A micro servo's output turns in this bearing, which sits in the case's 1 mm plastic roof. The hole is 5.75 mm across and 1.1 mm long with its collar. The bearing goes in from inside, and the output's journal, 4.2 mm across and of nylon with 30% glass, runs through it. With the roof's inner face as zero, a 5.7 mm shoulder on the output comes up to −1.05 mm and pushes upward when someone pulls on the arm.

A stop lug sweeps past at 3.2 mm radius, between −1.15 and −0.15 mm, but never on the side that faces the neighbouring shaft. Side load reaches 30 N at stall, the motion is short fast reversals, and damp air swells the journal by up to 0.02 mm. We fit 100,000 a year.

Thirty newtons on a journal 4.2 mm wide and about 2 mm long is under 4 MPa, so a plain bearing will do, and it costs far less than a ball race. Acetal runs well against nylon and is easily moulded. The glass in this journal will wear it faster once the fibres show through the moulded skin, so the bore must be measured after a life run: the journal has 0.05 mm of play a side, and another 0.05 mm of wear would let the stop lug touch the flange.

A flange 1 mm thick sits under the roof, so a pull on the arm presses the bush against the case and not out of it. At 6.2 mm across it passes inside the lug's path by 0.1 mm.

The body is 5.7 mm and slips into the hole; six narrow ribs stand out to 5.83 mm and crush as it is pressed in. That holds it without a tight tolerance on the hole. The bore is moulded at 4.3 mm because pressing closes it a little and the journal swells.

The moulding gate needs somewhere to leave its stub. A flat on the flange, 0.15 mm deep, keeps it inside the round, and is turned to the side where the lug never comes.

The part in OpenSCAD (millimetres):

```openscad
// Output bush. Z = 0 is the flange's underside, so the roof's inner face is at Z = 1; +Z points out of the case.

$fn = 96;

WALL = 1;
PLAY = 0.05;  // on the diameter, between the body and its hole
CRUSH = 0.05;  // how deep the ribs are rooted in the body
LEAD_IN = 0.3;
JOURNAL_D = 4.2;
BUSH_D = 5.7;
BUSH_PROUD = 0.1;
BUSH_FLANGE_D = 6.2;
BUSH_FLANGE_T = 1;
BUSH_PLAY = 0.1;  // the play is as moulded: the bore closes in its seat, and the nylon journal swells
BUSH_RIBS = 6;
BUSH_RIB_ANGLE = 8;
BUSH_CRUSH = 0.04;  // crush ribs, and what they lose a side
GATE_FLAT_X = 2.95;  // a flat on the flange carries the gate's stub; it faces the neighbouring shaft, where the lug never comes
EPS = 0.01;

height = BUSH_FLANGE_T + WALL + BUSH_PROUD;

// Part of a ring about the origin, from start through angle.
module sector(inner, outer, start, angle, steps = 4) {
    polygon(concat(
        [for (i = [0 : steps]) let (a = start + angle * i / steps) outer * [cos(a), sin(a)]],
        [for (i = [steps : -1 : 0]) let (a = start + angle * i / steps) inner * [cos(a), sin(a)]]
    ));
}

// The flanged body with its bore, chamfered at the body's top and the bore's foot.
module body() {
    bore = (JOURNAL_D + BUSH_PLAY) / 2;
    lead = LEAD_IN / 2;
    rotate_extrude()
        polygon([
            [bore + lead, 0],
            [BUSH_FLANGE_D / 2, 0],
            [BUSH_FLANGE_D / 2, BUSH_FLANGE_T],
            [BUSH_D / 2, BUSH_FLANGE_T],
            [BUSH_D / 2, height - lead],
            [BUSH_D / 2 - lead, height],
            [bore, height],
            [bore, lead]
        ]);
}

module ribs() {
    linear_extrude(height - LEAD_IN)
        for (i = [0 : BUSH_RIBS - 1])
            rotate(i * 360 / BUSH_RIBS)
                sector(BUSH_D / 2 - CRUSH, (BUSH_D + PLAY) / 2 + BUSH_CRUSH, -BUSH_RIB_ANGLE / 2, BUSH_RIB_ANGLE);
}

difference() {
    union() {
        body();
        ribs();
    }
    translate([GATE_FLAT_X, -BUSH_FLANGE_D / 2, -EPS])
        cube([WALL, BUSH_FLANGE_D, BUSH_FLANGE_T + 2 * EPS]);
}
```
